One of two long jaws in a pouch gripper stands still and also carries the air cylinders that pull the other one in. The datum is the middle of its top edge, under the deck.
- Deck: four M4 screws from above, at 33 and 53 mm to each side, on the jaw's middle plane. The deck's step allows 12 mm of thickness.
- Two cylinders on the outer face, 85 mm to each side and 23 mm down, 36 mm square. Each has a 13 mm pilot, a 10 mm rod that passes through the jaw, and four M4 screws on a 22 mm square.
- A rubber pad covers the lowest 22 mm of the inner face and wraps under the lower edge, 51 mm down. M3 screws hold it from below, in the middle and 124 mm to each side.
- Pouches up to 230 mm long; up to 283 N, perhaps all at one end.
- 40 a year.

The hard case is a pouch caught at one end. With 283 N at 130 mm and half of that pulled back by the cylinder at 85 mm, the moment at the outer deck screw is 283 × 77 - 141 × 32 = 17 N m. A section 51 × 12 mm takes it at about 14 MPa. Treated as a plain cantilever, the end gives less than 0.1 mm, so the pads stay parallel.

So I use the full 12 mm in 6061-T6. It also leaves 4 mm of metal on each side of the M4 threads in the top edge. The jaw is 260 mm long, which covers the longest pouch and leaves 6 mm beyond the outer pad screws.

Each cylinder centres in a 13 mm bore that runs right through, and its rod passes the same way. The cylinders' screw threads go through too. Bores and threads are milled from the cylinders' side, then the two long edges are tapped, M4 above and M3 below.

CAD program (CadQuery, mm):

```python
"""Fixed jaw, lying on its outer face (z = 0), where the cylinders sit. x runs along it and y is up; the middle of its top edge is at (0, -70, 6)."""

import math
import cadquery as cq

SIDES = (-1, 1)
LEAD_IN = 0.4  # chamfer on seats, pilots and shaft ends
DRILL_POINT = 140
PITCH = {3: 0.5, 4: 0.7, 5: 0.8, 6: 1, 8: 1.25}
TAP_DRILL = {3: 2.5, 4: 3.3, 5: 4.2, 6: 5, 8: 6.8}
WRIST_FLAT = 8
PLATFORM_T = 8
GROOVE = 1
WINDOW_PLATE_H = 47
DECK_T = 10
SCREW_PAIR, SCREW_PAIR_Y = 20, 43  # deck screws: distance within a pair, and from the jaw's middle to the pair's
JAW_L, JAW_T, JAW_BOTTOM, JAW_R = 260, 12, -121, 1
JAW_TAP = 9  # depth of the M4 threads in the top edge
PAD_SCREW_Y = 124
PAD_TAP = 7
CYLINDER_Y, CYLINDER_Z = 85, -93
CYLINDER_BOLTS = 22
CYLINDER_PILOT = 13
PLATFORM_Z = -WRIST_FLAT - PLATFORM_T  # its underside
DECK_TOP = PLATFORM_Z - WINDOW_PLATE_H + 2 * GROOVE
DECK_Z = DECK_TOP - DECK_T
FIXED_JAW_TOP = DECK_Z + GROOVE


def corners(width, height, x=0, y=0):
    return [(x + i * width / 2, y + j * height / 2) for i in SIDES for j in SIDES]


PAIR_YS = [side * SCREW_PAIR_Y + k * SCREW_PAIR / 2 for side in SIDES for k in SIDES]
CYLINDER_AXES = [(side * CYLINDER_Y, CYLINDER_Z) for side in SIDES]
CYLINDER_HOLES = [spot for axis in CYLINDER_AXES for spot in corners(CYLINDER_BOLTS, CYLINDER_BOLTS, *axis)]
PAD_YS = (-PAD_SCREW_Y, 0, PAD_SCREW_Y)


def point_of(d):
    return d / 2 / math.tan(math.radians(DRILL_POINT / 2))


def drill_depth(thread, depth):
    return depth + 1.6 * PITCH[thread]


def tapped(thread, depth):
    """A blind thread going down along -y, with the tap drill running on below it."""
    core, floor = TAP_DRILL[thread], drill_depth(thread, depth)
    return (
        cq.Workplane("XY")
        .polyline([
            (0, 0),
            (thread / 2, 0),
            (thread / 2, -depth),
            (core / 2, -depth),
            (core / 2, -floor),
            (0, -floor - point_of(core)),
        ])
        .close()
        .revolve(360, (0, 0), (0, 1))
    )


jaw = (
    cq.Workplane("XY", origin=(0, JAW_BOTTOM, 0))
    .box(JAW_L, FIXED_JAW_TOP - JAW_BOTTOM, JAW_T, centered=(True, False, False))
    .edges("|Z")
    .fillet(JAW_R)
)

# cylinder pilots, with their lead-in on the outer face
jaw = (
    jaw.faces(">Z")
    .workplane(origin=(0, 0, 0))
    .pushPoints(CYLINDER_AXES)
    .hole(CYLINDER_PILOT)
    .faces("<Z")
    .edges(cq.selectors.RadiusNthSelector(-1))
    .chamfer(LEAD_IN)
)

# cylinder bolts
jaw = jaw.faces(">Z").workplane(origin=(0, 0, 0)).pushPoints(CYLINDER_HOLES).hole(4)

# deck screws in the top edge
deck_thread = tapped(4, JAW_TAP)
for y in PAIR_YS:
    jaw = jaw.cut(deck_thread.translate((y, FIXED_JAW_TOP, JAW_T / 2)))

# pad screws in the bottom edge
pad_thread = tapped(3, PAD_TAP).rotate((0, 0, 0), (0, 0, 1), 180)
for y in PAD_YS:
    jaw = jaw.cut(pad_thread.translate((y, JAW_BOTTOM, JAW_T / 2)))

result = jaw
```
